- When a printer's crossbeam reaches the motor end of its travel, this part meets a fixed bolt and stops it. There is one at each end of the beam, so two a year.
- Datum: the tube's front face (x = 0), 1 mm below the guide block's top (z = 0), on the guide rail's centreline (y = 0). The beam moves toward -x.
- Tube: two M3 threads in its front face at y = ±5, z = 17 mm; wall 3.2 mm.
- Bolt: upright, 7.94 mm thick, bare from z = -5.2 to 2.7 mm, with a nut below that.
- Guide block: under the tube, 4.6 mm ahead of its face, top at z = 1 mm. Its soft wiper must not be touched.
- Rail: ends 7.5 mm short of the bolt's axis. The whole block must stay on it.
- Load: 96 N if one pad takes both motors' stalled push.
- Up to 50 °C.

The reach comes first. At the stop, the block's end is 3.97 + reach - 4.6 mm from the bolt's axis, and this must exceed the rail's 7.5 mm. So the reach must be over 8.1 mm. I take 10 mm, which leaves 1.9 mm of rail.

The bolt is bare only low down, beside the block. So the pad screws to the tube above and hangs a nose in front of the wiper, down to z = -4 mm. It clears the block by 0.5 mm in front and above, and the nut below by over 1 mm.

The nose is 4.9 mm thick and 18 mm wide. With 96 N at its very tip, 5.5 mm below the root, the stress is 528 / 72 = 7 N/mm², low for ABS.

It is printed solid, lying on its side. The outline is then drawn within each layer, and bending the nose does not pull layers apart. The upper part thins to 4 mm under the screw heads.

The model, in OpenSCAD:

```openscad
// Stop pad. It hangs in front of a Y block's wiper, clear of it, and meets the stop bolt while the whole block is still on the rail.

$fn = 96;

INCH = 25.4;
SIDES = [1, -1];  // toward +y and -y
M3_CLEAR = 3.4;
Y_BLOCK_L = 60;
TUBE = 2 * INCH;
REGISTER = 1;  // step under a moving tube, whose shoulder lies against the block's side
PAD_W = 18;
PAD_T = 4;
PAD_REACH = 10;
PAD_GAP = 0.5;
PAD_SCREWS = 10;
// from the tube's underside
PAD_FOOT = -4;
PAD_KNEE = 5;
PAD_SCREW_Z = 17;
PAD_TOP = 22;
eps = 0.01;

function xy(corner) = [corner[0], corner[1]];
function unit(v) = v / norm(v);

// The points of an arc of radius r that rounds corner p between its neighbours a and b.
function arc(a, p, b, r) =
    let (
        u = unit(a - p),
        v = unit(b - p),
        half = acos(u * v) / 2,
        centre = p + unit(u + v) * r / sin(half),
        start = p + u * r / tan(half) - centre,
        from = atan2(start[1], start[0]),
        turn = sign(u[1] * v[0] - u[0] * v[1]) * (180 - 2 * half),
        steps = ceil(abs(turn) * $fn / 360)
    )
    [for (i = [0:steps]) centre + r * [cos(from + turn * i / steps), sin(from + turn * i / steps)]];

// An outline through corners [x, y, radius].
module rounded(corners) {
    n = len(corners);
    polygon([
        for (i = [0:n - 1])
            let (p = xy(corners[i]), r = corners[i][2])
            each r == 0 ? [p] : arc(xy(corners[(i + n - 1) % n]), p, xy(corners[(i + 1) % n]), r)
    ]);
}

PAD_HOLES = [for (s = SIDES) [s * PAD_SCREWS / 2, PAD_SCREW_Z]];

nose = (TUBE - Y_BLOCK_L) / 2 - PAD_GAP;
heel = REGISTER + PAD_GAP;
outline = [
    [0, heel, 0],
    [0, PAD_TOP, 0],
    [-PAD_T, PAD_TOP, 1],
    [-PAD_T, PAD_KNEE + PAD_REACH - PAD_T, 1],
    [-PAD_REACH, PAD_KNEE, 1],
    [-PAD_REACH, PAD_FOOT, 0],
    [nose, PAD_FOOT, 0],
    [nose, heel, 1]
];

module pad() {
    difference() {
        rotate([90, 0, 0])
            linear_extrude(height = PAD_W, center = true)
                rounded(outline);
        for (hole = PAD_HOLES)
            translate([-PAD_T - eps, hole[0], hole[1]])
                rotate([0, 90, 0])
                    cylinder(h = PAD_T + 2 * eps, r = M3_CLEAR / 2);
    }
}

pad();
```
